A camera mount sits on the end of a short upright beam and is clamped by one M6 screw into the beam's centre. One screw can't stop it from turning, so we need a piece between the two that does.

Below is the beam's end, 25.4 mm square, with a slot in the middle of each side: 6.5 mm wide at the mouth, 14.2 mm inside, 8.2 mm deep, with 2.2 mm lips. Above is one of two mounts. The first is a flat rail with a channel in its underside, 10 mm wide and 5 mm deep, running left to right through the screw's axis. The second is a printed head, whose underside will be recessed to suit you.

Expect a knock of 20 N at the rail's end, 147 mm from the screw. Four pieces a year, for indoor use.

The piece has to key into a slotted beam below and a plain channel above. I print it in PA12, which forms both sets of keys in one piece.

A 1.6 mm plate covers the beam's end, with a 6.6 mm hole for the screw. Under it two keys, 4 mm long, fill opposite slots with 0.25 mm of play. On top stand two lugs, 6 x 9.6 mm and 3 mm high, 19 mm apart. They fit the 10 mm channel with 0.2 mm at each side and stay 2 mm short of its floor, so the rail rests on the plate and the screw clamps it there.

The knock gives 20 N x 147 mm = 2.9 N m. The lugs' outer ends are 25 mm apart, so each takes about 120 N even if the clamp's friction is ignored. The lugs' top edges are chamfered by 0.6 mm to find the channel.

The model, in build123d:

```python
"""Stub cap. Two keys in the stub's slots and two lugs above keep what it carries from turning."""

from build123d import *

ON_BASE = (Align.CENTER, Align.CENTER, Align.MIN)
CLEAR = {3: 3.4, 4: 4.5, 5: 5.5, 6: 6.6}  # clearance holes
BEAM = 25.4
HALF = BEAM / 2
BEAM_R = 2
SLOT = 6.5
LIP = 2.2
SLOT_DEPTH = 8.2
WEB_OFFSET = 1.6  # half a diagonal web, measured along a face
TONGUE_PLAY = 0.25
TONGUE_HEAD = 12
LEAD_IN = 0.6
NECK = SLOT - 2 * TONGUE_PLAY
CAP_T, CAP_KEY, CAP_LUG, CAP_LUG_PITCH = 1.6, 4, (6, 9.6, 3), 19


def tongue(length):
    """Fills the +x slot of a beam that stands on z = 0."""
    shoulder, floor, web = HALF - LIP - TONGUE_PLAY, HALF - SLOT_DEPTH + TONGUE_PLAY, WEB_OFFSET + 0.4
    flank = [(HALF - TONGUE_PLAY, NECK / 2), (shoulder, NECK / 2), (shoulder, TONGUE_HEAD / 2), (TONGUE_HEAD / 2 + web, TONGUE_HEAD / 2), (floor, floor - web)]
    with BuildPart() as part:
        with BuildSketch():
            Polygon(*[(v, -u) for v, u in flank], *reversed(flank), align=None)
        extrude(amount=length)
        chamfer(part.faces().sort_by(Axis.Z)[-1].edges(), LEAD_IN)
    return part.part


key = tongue(CAP_KEY)
with BuildPart() as part:
    with BuildSketch():
        RectangleRounded(BEAM, BEAM, BEAM_R)
    extrude(amount=CAP_T)
    with Locations((0, 0, CAP_T)), GridLocations(CAP_LUG_PITCH, 0, 2, 1):
        Box(*CAP_LUG, align=ON_BASE)
    chamfer(part.edges().group_by(Axis.Z)[-1], LEAD_IN)
    with Locations(*[Rot(180, 0, 0) * Rot(0, 0, a) for a in (0, 180)]):
        add(key)
    Hole(CLEAR[6] / 2)

result = part.part
```
